Both spindles of a welding positioner carry one of these, so 200 a year. Measure from the spindle's end face and axis.

Head end: a 180 face with a 70 pilot 7 high, six M16 threads on a 100 circle from 0°, and two 16 dowels on 136 at 90° and 270°, 15 proud. In front comes an insulating disc, 402 across, 5 thick, bore 180.5. A 179.9 ring must be centred here. Twelve insulated M12, in bushes of 15.9, clamp the stack on a 310 circle from 15°. Two 20 pins on 240, at 0° and 180°, enter 17.5 deep. Torque is 1,500 N m, in a stop 3,900.

Tail end: a 150 face with the same pilot and threads, and in front a 150 spacer with its own 70 pilot, 7 high. Here 500 A pass through, and bending reaches 2.3 kN m.

At both ends fixed parts lie 4 behind the face. At the head end they leave a mouth 360 across, in which they lie 24 behind. The heads of the twelve M12 turn in it, and with their washers they reach 21 behind the face.

One plate with both ends' holes saves a second part. It is S235 plate, 408 across and 20 thick, cut by laser and then milled.

The spindle's face sits in a recess 184 across and 1 deep. That leaves 3 to the fixed parts behind. In front, a 180 recess 3 deep centres the ring. Between them is a web of 16, enough for two pilots of 7 that enter the 70 bore from either side. Both recesses stay unpainted, for friction and for the current.

Six M16 at about 110 kN hold 6 × 110 × 0.12 × 0.05 = 4.0 kN m by friction, just over the 3.9 of a stop. The dowels back them up. They lie in radial slots, 16.2 wide, so the pilot alone centres the plate. Under 2.3 kN m of bending the worst screw gains 4 × 2.3/(6 × 0.1) = 15 kN, far below its preload.

The twelve 16 holes take the bushes, and the two 20 holes take the pins.

The part in build123d (millimetres):

```python
"""Faceplate. Its back lies on z = 0 and its front faces +z; the spindle's end face is at z = 1."""

import math
from build123d import *

PILOT = 70
PINION_JOINT, FACE_JOINT = ((120, 12, 0), (148, 2, 15)), ((100, 6, 0), (136, 2, 90))
FACE_SLOT = 16.2
SLOT_L = 3
FACEPLATE_D, FACEPLATE_T = 408, 20
BACK_LAND, FRONT_LAND = (184, 1), (180, 3)  # recesses in the faceplate, left bare for friction and for the welding current
HEAD_INSULATOR_PCD = 310
DRIVE_PIN, DRIVE_PIN_PCD = (20, 45), 240  # insulating pins that carry the torque, bonded in the chuck plate with epoxy
INSULATING_BUSH = (12.5, 16, 27.5)
CLEAR = {3: 3.4, 4: 4.5, 5: 5.5, 6: 6.6, 8: 9, 10: 11, 12: 13.5, 16: 17.5, 20: 22}
LEAD_IN = 1
UP = (Align.CENTER, Align.CENTER, Align.MIN)


def polar(r, angle):
    return r * math.cos(math.radians(angle)), r * math.sin(math.radians(angle))


def circle(d, count, start=0):
    """Points on a bolt circle."""
    return [polar(d / 2, start + 360 * k / count) for k in range(count)]


(PINION_SCREWS, PINION_DOWELS), (FACE_SCREWS, FACE_DOWELS) = [[circle(*pattern) for pattern in joint] for joint in (PINION_JOINT, FACE_JOINT)]


def turned(outline):
    """A body of revolution about z from its (radius, z) outline."""
    with BuildPart() as body:
        with BuildSketch(Plane.XZ):
            Polygon(*outline, align=None)
        revolve(axis=Axis.Z)
    return body.part


def seat(d, top, bottom, both=False):
    """A bore with a lead-in at its top, or at both ends."""
    r, c = d / 2, LEAD_IN
    return turned([(0, top), (r + c, top), (r, top - c), *([(r, bottom + c), (r + c, bottom)] if both else [(r, bottom)]), (0, bottom)])


def dowel_slots(joint, width):
    """Radial slots over the dowels of a reducer's output."""
    pcd, count, start = joint[1]
    with BuildSketch() as slots:
        with PolarLocations(pcd / 2, count, start):
            SlotCenterToCenter(SLOT_L, width)
    return slots.sketch


HEAD_INSULATOR_SCREWS, DRIVE_PINS = circle(HEAD_INSULATOR_PCD, 12, 15), circle(DRIVE_PIN_PCD, 2)

with BuildPart() as plate:
    Cylinder(FACEPLATE_D / 2, FACEPLATE_T, align=UP)
    chamfer(plate.edges().filter_by(GeomType.CIRCLE), LEAD_IN)
    Cylinder(BACK_LAND[0] / 2, BACK_LAND[1], align=UP, mode=Mode.SUBTRACT)
    add(seat(FRONT_LAND[0], FACEPLATE_T, FACEPLATE_T - FRONT_LAND[1]), mode=Mode.SUBTRACT)
    add(seat(PILOT, FACEPLATE_T - FRONT_LAND[1], BACK_LAND[1], both=True), mode=Mode.SUBTRACT)
    extrude(dowel_slots(FACE_JOINT, FACE_SLOT), amount=FACEPLATE_T, mode=Mode.SUBTRACT)
    for d, points in ((CLEAR[16], FACE_SCREWS), (INSULATING_BUSH[1], HEAD_INSULATOR_SCREWS), (DRIVE_PIN[0], DRIVE_PINS)):
        with Locations(*points):
            Hole(d / 2)

result = plate.part
```
